We need the front bumper of a 115 kg remote-controlled mower. It meets walls and trees first, and one person lifts the front end by it.

It joins the front edge of a horizontal steel apron, 2.7 mm thick and 645 mm wide, whose top lies 200 mm above ground. Take the middle of that edge as datum. The body's nose hangs above, with its lower edge 180 mm over the apron, and reaches 15 mm ahead of the edge; the bumper should stand at least as far forward.

Lifting puts about 440 N on the middle. Bare fingers must close round the grip without touching the apron. Expect wet grass, mud and knocks at walking pace. Quantity: 400 a year.

One piece has to be both fender and handle, so I bend a single length of S235 tube, 25.4 mm across with a 1.5 mm wall. That diameter suits a hand.

The two ends run straight along the apron's edge, about 155 mm each, which gives long welds. Between them the tube rises 36 mm at 35° to a straight grip 176 mm long. Its underside is then 22 mm above the apron's top, enough for fingers.

With 440 N at the middle of the 327 mm between the straight ends, the bending moment is 440 × 327 / 4 = 36 N m. The section modulus is 636 mm³, so the stress is 57 MPa, well below the 235 MPa yield.

All four bends use one radius, 38.1 mm, and lie in one plane, so one bending tool makes them. The ends stay open and are deburred. At 636 mm overall, the tube stays within the apron's width.

The model, in build123d:

```python
"""Front bumper. x runs along the apron's edge, z up, and the front is at -y.
The origin is on the axis of the straight ends: 12.7 mm ahead of the middle of the apron's edge, at half the apron's thickness."""

import math
from build123d import *

def tan(degrees):
    return math.tan(math.radians(degrees))


TUBE = 25.4
TUBE_WALL = 1.5
BUMPER_HALF, BUMPER_RISE, BUMPER_SLOPE, BUMPER_BEND, BUMPER_CROWN = 318, 36, 35, 38.1, 88


def both_sides(half):
    """The corners of one half, followed by their mirror images in x."""
    return [*half, *[(-c[0], *c[1:]) for c in reversed(half) if c[0]]]


BUMPER_KNEE = BUMPER_CROWN + BUMPER_BEND * tan(BUMPER_SLOPE / 2)
BUMPER_FOOT = BUMPER_KNEE + BUMPER_RISE / tan(BUMPER_SLOPE)
BUMPER_PATH = both_sides([(-BUMPER_HALF, 0, 0), (-BUMPER_FOOT, 0, 0), (-BUMPER_KNEE, 0, BUMPER_RISE)])
corners = BUMPER_PATH
radius = BUMPER_BEND

with BuildPart() as part:
    with BuildLine() as path:
        FilletPolyline(*corners, radius=radius)
    with BuildSketch(Plane(corners[0], z_dir=Vector(corners[1]) - Vector(corners[0]))):
        Circle(TUBE / 2)
        Circle(TUBE / 2 - TUBE_WALL, mode=Mode.SUBTRACT)
    sweep(path=path.wire())

result = part.part
```
